- Input shaft of a flat strain wave gear in a robot's wrist. Datum: outer face of the gear's fixed ring, z inward.
- Toothed pulley: 5 mm bore with a 2 mm keyway, 7 mm wide, centred at z -6.9, slid on from outside and held by two M3 set screws, one over the key and one on the shaft square to it.
- Ball bearing beside it: 5 mm bore, z -2.2 to 2.8, then a 0.2 mm shim.
- Wave generator: 5 mm bore with a flat, z 3 to 8. It pushes along the shaft with up to 27 N, and nothing else holds it.
- Tip bearing: 4 mm bore, z 9.5 to 13.5, entered blind.
- 7,500 rpm, 0.34 N m at peak; allow 100 N of belt load.
- 1,000 a year.

Pulley, bearing and shim go on from the outer end and the wave generator from the inner end, so the shaft is a plain 5 mm rod with small differences in fit and a thinner tip. It is 23.9 mm long, turned from C45 in a collet and ground.

The pulley seat is 4.98 mm and slides. The bearing seat is 5.003 mm, a light grip. The generator seat is 5.02 mm, because only its press fit resists the 27 N of thrust. A flat 0.5 mm deep there carries the torque. The tip drops to 3.994 mm and slips into its bearing at assembly.

The keyway is 2 mm wide and 1.2 mm deep. It is open at the pulley end and stops short of the bearing. With 100 N at the belt and 7.2 mm to the bearing's middle, bending is 720 / 12.3 = 59 MPa, well within C45. Blackening protects the surface without changing the fits.

The model, in build123d:

```python
"""J5 shaft."""

import math
from collections import namedtuple
from build123d import *

FAR = (0, 1, 0)
REAR = (1, 0, 0)
SIDES = (-1, 1)
LEAD_IN = 0.5
REAM_ROOM = 0.6
SLIP = 0.04
K5 = 0.003
REGISTER, LIGHT_PRESS = 0.006, 0.01  # play of the ground spigots that centre the wrist and its gear sets; interference of small steel parts
PITCH = {2.5: 0.45, 3: 0.5, 4: 0.7, 5: 0.8, 6: 1, 8: 1.25}
CLEAR = {2.5: 2.9, 3: 3.4, 4: 4.5, 5: 5.5, 6: 6.6}
KEYS = {5: (2, 1.2, 1), 8: (2, 1.2, 1), 12: (4, 2.5, 1.8), 14: (5, 3, 2.3)}  # DIN 6885, by shaft: side, depth in the shaft, depth in the hub
Motor = namedtuple("Motor", "side flange pilot pcd m stator brake encoder shaft reach pulley end_sockets", defaults=[False])  # pulley: flange face to the belt's middle
SMALL_MOTOR = Motor(38, 5, 30, 45, 3, 42, 0, 15, 8, 13.5, 9.9)  # J6
Belt = namedtuple("Belt", "motor driven teeth width")  # HTD 3M
J5_BELT = Belt(25, 20, 96, 6)
BELT_PITCH = 3
BELT_LAND = 0.38
FLAT = 0.5  # depth of a shaft's flat
KEY_LENGTH = {6: 6, 9: 10}  # by the belt's width
SET_RING = 4.5
SET_LENGTH = 11
SHAFT_BEARING = (5, 13, 4)
TIP_BEARING = (4, 9, 4)


def pitch_radius(teeth):
    return teeth * BELT_PITCH / (2 * math.pi)


def polar(r, angle, centre=(0, 0)):
    return centre[0] + r * math.cos(math.radians(angle)), centre[1] + r * math.sin(math.radians(angle))


WRIST_SEAT = 29
WRIST_BELT_Y = WRIST_SEAT + SMALL_MOTOR.pulley
J5_SEAT = 27.5
Holes = namedtuple("Holes", "kind at out d depth name")  # kind: drill, ream, tap, pocket, or fit (bored, with a lead-in)


def facing(at, out, x=None):
    return Location(Plane(origin=at, z_dir=out, x_dir=x or (FAR if abs(out[0]) > 0.9 else REAR)))


def sink(table):
    """Cuts a table of holes into the piece that is being built."""
    hanging = (Align.CENTER, Align.CENTER, Align.MAX)
    for h in table:
        with Locations(*[facing(p, h.out) for p in h.at]):
            Cylinder(h.d / 2, h.depth, align=hanging, mode=Mode.SUBTRACT)
            if h.kind == "tap":
                Cylinder((h.d - PITCH[h.d]) / 2, h.depth + 2 * PITCH[h.d], align=hanging, mode=Mode.SUBTRACT)
            if h.kind == "ream":
                Cylinder(h.d / 2 - 0.1, h.depth + REAM_ROOM, align=hanging, mode=Mode.SUBTRACT)
            if h.kind == "fit":
                Cone(h.d / 2 - LEAD_IN, h.d / 2 + LEAD_IN, 2 * LEAD_IN, align=hanging, mode=Mode.SUBTRACT)


def prism(sketch, start, end, draft=0, plane=Plane.XY):
    """The sketch drawn from one height over the plane to another, narrowing by the draft."""
    face = sketch.faces()[0]
    solid = extrude(face if face.normal_at().Z > 0 else -face, abs(end - start), taper=draft, mode=Mode.PRIVATE).solid()
    return plane.offset(start).location * (solid if end > start else solid.mirror(Plane.XY))


def along(sketch, x0, x1, draft=0):
    """A cross section (y, z), drawn from x0 to x1."""
    return prism(sketch, x0, x1, draft, Plane.YZ)


def outline(points, inset=0, corner=0):
    with BuildSketch() as s:
        turn = sum(a[0] * b[1] - a[1] * b[0] for a, b in zip(points, [*points[1:], points[0]]))
        Polygon(*(points if turn > 0 else points[::-1]), align=None)
        if inset:
            offset(amount=-inset, kind=Kind.INTERSECTION)
        if corner:
            fillet(s.vertices(), corner)
    return s.sketch


def window(a0, a1, b0, b1, corner=0):
    return outline([(a0, b0), (a1, b0), (a1, b1), (a0, b1)], corner=corner)


def disc(r, centre=(0, 0)):
    with BuildSketch() as s:
        with Locations(centre[:2]):
            Circle(r)
    return s.sketch


def tongue(spot, width, length=20):
    """A round-ended strip from (x, y) outward at an angle."""
    with BuildSketch() as s:
        with Locations(polar(length / 2, spot[2], spot)):
            SlotCenterToCenter(length, width, rotation=spot[2])
    return s.sketch


def turned(profile):
    """Revolves a half section of (diameter, z) corners."""
    revolve(Plane.XZ * outline([(d / 2, z) for d, z in profile]), Axis.Z)


def broken(profile, edge=0.3):
    """The section with a chamfer on each outside corner."""
    points = [Vector(d / 2, z) for d, z in profile]
    turn = sum(a.cross(b).Z for a, b in zip(points, points[1:] + points[:1]))
    out = []
    for a, b, c in zip(points[-1:] + points, points, points[1:] + points[:1]):
        size = min(edge, 0.4 * (b - a).length, 0.4 * (c - b).length)
        square = abs((b - a).dot(c - b)) < 1e-9
        out += [b + (a - b).normalized() * size, b + (c - b).normalized() * size] if b.X and square and size > 0.05 and (b - a).cross(c - b).Z * turn > 0 else [b]
    return [(round(2 * v.X, 3), round(v.Y, 3)) for v in out]


def stepped(outside, inside=(), edge=0.3):
    """A section from steps z, diameter, z, diameter, ... z, both running the same way."""
    corners = lambda steps: [(steps[k], steps[k + end]) for k in range(1, len(steps), 2) for end in SIDES]
    return broken(corners(outside) + corners(inside or (outside[0], 0, outside[-1]))[::-1], edge)


def ring_groove(root, top, length, outward=3):
    add(prism(disc(root / 2 + outward) - disc(root / 2), top - length, top), mode=Mode.SUBTRACT)


def shaft_flat(d, low, high, mode=Mode.SUBTRACT):
    add(prism(window(d / 2 - FLAT, d / 2 + 0.2, -d / 2, d / 2), low, high), mode=mode)


def key_seat(d, belt, middle, end):
    """Shaft, inner end and open end of the keyway under a pulley."""
    return d, middle - math.copysign(KEY_LENGTH[belt.width] - KEYS[d][0], end - middle) / 2, end


def shaft_keyway(d, start, end):
    side, depth, _ = KEYS[d]
    add(along(tongue((0, start, math.copysign(90, end - start)), side, abs(end - start)), d / 2 - depth, d / 2), mode=Mode.SUBTRACT)


def hub_screw(d):
    """Thread and length of a keyed pulley's two set screws."""
    return (4, 8) if d > 8 else (3, 3)


Pulley = namedtuple("Pulley", "teeth width bore holes keyed", defaults=[False])  # driven pulleys, centred on the belt
HUB_SCREWS = (REAR, FAR)  # one set screw over the key, one square to it


def tip_diameter(teeth):
    return round(2 * (pitch_radius(teeth) - BELT_LAND), 2)


def shaft_pulley(belt, bore):
    half, tip, m = belt.width / 2 + 0.5, tip_diameter(belt.driven) / 2, hub_screw(bore)[0]
    thread = min(tip, bore / 2 + 10)
    ways_in = [Holes("drill", [tuple(Vector(out) * tip)], out, CLEAR[m], tip - thread, "way to the set screw") for out in HUB_SCREWS if thread < tip]
    taps = [Holes("tap", [tuple(Vector(out) * thread)], out, m, thread - bore / 2 + 1, "set screw") for out in HUB_SCREWS]
    return Pulley(belt.driven, 2 * half, (-half, bore, half), ways_in + taps, keyed=True)


WRIST_PULLEY = shaft_pulley(J5_BELT, SHAFT_BEARING[0])
J5_FACE = J5_SEAT + SET_RING
J5_TIP = SET_LENGTH - 1.5
SPINDLE = SHAFT_BEARING[0]
JOURNAL, WHEEL_SEAT, GENERATOR_SEAT, TIP_JOURNAL = SPINDLE + K5, SPINDLE - SLIP / 2, SPINDLE + 2 * LIGHT_PRESS, TIP_BEARING[0] - REGISTER  # a wave generator sits H7/r6, since only its grip takes the thrust
GENERATOR = (3, 8)  # the wave generator's hub, from and to
J5_TAIL = J5_FACE - WRIST_BELT_Y - WRIST_PULLEY.width / 2
J5_SHAFT = stepped((J5_TAIL, WHEEL_SEAT, J5_TAIL + WRIST_PULLEY.width, JOURNAL, GENERATOR[0], GENERATOR_SEAT, GENERATOR[1], TIP_JOURNAL, J5_TIP + TIP_BEARING[2]))
J5_SHAFT_FLATS, J5_KEYWAY = [(SPINDLE, *GENERATOR)], key_seat(SPINDLE, J5_BELT, J5_FACE - WRIST_BELT_Y, J5_TAIL)
section = J5_SHAFT
holes = ()
flats = J5_SHAFT_FLATS
grooves = ()
keyway = J5_KEYWAY

with BuildPart() as p:
    turned([c for k, c in enumerate(section) if c[0] or section[k - 1][0] or section[(k + 1) % len(section)][0]])
    sink(holes)
    for d, low, high in flats:
        shaft_flat(d, low, high)
    for groove in grooves:
        ring_groove(*groove)
    if keyway:
        shaft_keyway(*keyway)

result = p.part
```
